Inside a telescopic camera column, a turning steel screw, Tr30x4, raises the top tube through this nut. The tube's bore is 54 mm. From the nut's lower face, the tube has three countersunk M3 holes 11 mm up, at 60°, 180° and 300°, and a 3.5 mm grease hole 6 mm up, at 320°; grease has to reach the thread through it. The working load is 180 N downward, and up to 1500 N if the drive stalls with the top tube alone against its stop. The screw turns at 200 rpm for under half a minute at a time, indoors. It must not let the head sink when the motor is off. A hundred columns a year use one each.

A greased steel screw calls for bronze, which wears slowly and doesn't seize on it. The nut is a plain ring turned from cored phosphor bronze bar, which saves boring out the middle.

It is 22 mm long, or 5.5 turns. With 2 mm of flank overlap the thread area is π × 28 × 2 × 5.5 = 968 mm². Working pressure is then 0.19 MPa, and 1.55 MPa in a stall. The single-start thread's lead angle is only 2.6°, so friction holds the head.

The outside is 53.8 mm, which slides up the tube with 0.2 mm of play. Three radial M3 threads at mid-length fix it against both load and turning. A stall puts 500 N on each screw, about 100 MPa in shear. Their holes stop 2 mm short of the nut's thread.

A 3.5 mm radial hole meets the tube's grease hole and opens into the thread.

The model, in OpenSCAD:

```openscad
// Upper nut.

$fn = 96;

PITCH = [[3, 0.5], [4, 0.7], [5, 0.8], [6, 1], [8, 1.25], [10, 1.5]];
LEAD_IN = 0.5;
TOP_D = 60;
TUBE_WALL = 3;
HOLLOW_D = 30;
NUT_L = 22;
UPPER_NUT_PLAY = 0.2;
GREASE_TURN = 120;
GREASE_D = 3.5;
GREASE_NUT = 6;
RING_SCREWS = [60, 180, 300];
MIDDLE_GIB_TURN = 160;
EPS = 0.1;

// Places on a round face, pointing outward.
module radial(d, z, angles) {
    for (a = angles)
        rotate([0, 0, a])
            translate([d / 2, 0, z])
                rotate([0, 90, 0])
                    children();
}

module drilled(d, depth) {
    translate([0, 0, -depth])
        cylinder(d = d, h = depth + EPS);
}

// A blind thread, with the tap drill two pitches deeper.
module tapped(m, depth) {
    pitch = lookup(m, PITCH);
    drilled(m, depth);
    drilled(m - pitch, depth + 2 * pitch);
}

d = TOP_D - 2 * TUBE_WALL - UPPER_NUT_PLAY;

difference() {
    rotate_extrude($fn = 192)
        polygon([
            [HOLLOW_D / 2, 0],
            [d / 2 - LEAD_IN, 0],
            [d / 2, LEAD_IN],
            [d / 2, NUT_L - LEAD_IN],
            [d / 2 - LEAD_IN, NUT_L],
            [HOLLOW_D / 2, NUT_L]
        ]);
    radial(d, NUT_L / 2, RING_SCREWS)
        tapped(3, 8.5);
    radial(d, GREASE_NUT, [GREASE_TURN - MIDDLE_GIB_TURN])
        drilled(GREASE_D, (d - HOLLOW_D) / 2 + 1);
}
```
